Inside a servo, a potentiometer reads the angle of the output gear, and this small coupling joins the two; any play in it becomes an error in the arm's position. The gear has an obround socket in its underside, 5.8 x 3.4 mm and 2.0 mm deep from its mouth, and the potentiometer's flatted shaft, 3.0 mm wide and 1.5 mm thick with 0.3 mm chamfers, enters it on the same axis from below and ends 1.8 mm above the mouth. The load is only the potentiometer's drag, over 190° of travel in vibration and some grease; the gear must come off the shaft by hand for repair, and the production rate is 30,000 a year.

Zero play matters here, not strength. The flats on the 3 mm round shaft are only 2.6 mm wide, so a plain slot with 0.08 mm of clearance would let the sensor lag by about 1.8° each way. Moulding alone can't hold a fit with no clearance, so small ribs make up the difference.

The body is an obround with 0.08 mm of clearance in the socket. Four low, rounded ribs outside and four in the slot each overlap their neighbour by 0.03 mm. They crush on assembly and take up the play both ways. Unfilled PA6 is soft enough to yield there and hard enough to last.

The key fills the socket's 2 mm depth. Lead-ins of 0.3 mm guide the blade in from below and the key into the gear, since the blade is met blind. One end is cut flat, 0.55 mm short of the socket's wall, so the stub of the moulding gate can't touch and push the key off centre.

CAD program (CadQuery, mm):

```python
"""Potentiometer key."""

import cadquery as cq

KEY_L, KEY_W, KEY_H, BLADE_T, KEY_PLAY, KEY_EDGE, CRUSH_D, CRUSH = 5.8, 3.4, 2, 1.5, 0.08, 0.3, 0.5, 0.03
KEY_FLAT_X = KEY_L / 2 - 0.55  # a flat on one end keeps the gate's stub off the socket's wall
POT_SHAFT_D = 3


def make_pot_key():
    """Crush ribs, outside and in the slot, take all play out of the feedback."""
    key = cq.Workplane("XY").slot2D(KEY_L - KEY_PLAY, KEY_W - KEY_PLAY).extrude(KEY_H)
    end = cq.Workplane("XY", origin=(KEY_FLAT_X, 0, 0)).box(KEY_L, KEY_W, KEY_H, centered=(False, True, False))
    slot = cq.Workplane("XY").rect(POT_SHAFT_D + 0.2, BLADE_T + KEY_PLAY).extrude(KEY_H)
    key = key.cut(end).cut(slot)
    for rib_y in (KEY_W + 2 * CRUSH - CRUSH_D, BLADE_T - 2 * CRUSH + CRUSH_D):
        ribs = (
            cq.Workplane("XY")
            .rarray(KEY_L - KEY_W - CRUSH_D, rib_y, 2, 2)
            .circle(CRUSH_D / 2)
            .extrude(KEY_H)
        )
        key = key.union(ribs)
    # Lead-ins for the blade below and for the gear's socket above
    blade_lead = (
        cq.Workplane("XY")
        .rect(POT_SHAFT_D + 2 * KEY_EDGE, BLADE_T + 2 * KEY_EDGE)
        .extrude(1.5 * KEY_EDGE, taper=45)
    )
    socket_lead = (
        cq.Workplane("XY")
        .slot2D(KEY_L - 2 * KEY_EDGE + 2 * KEY_H, KEY_W - 2 * KEY_EDGE + 2 * KEY_H)
        .extrude(KEY_H, taper=45)
    )
    return key.cut(blade_lead).intersect(socket_lead)


result = make_pot_key()
```
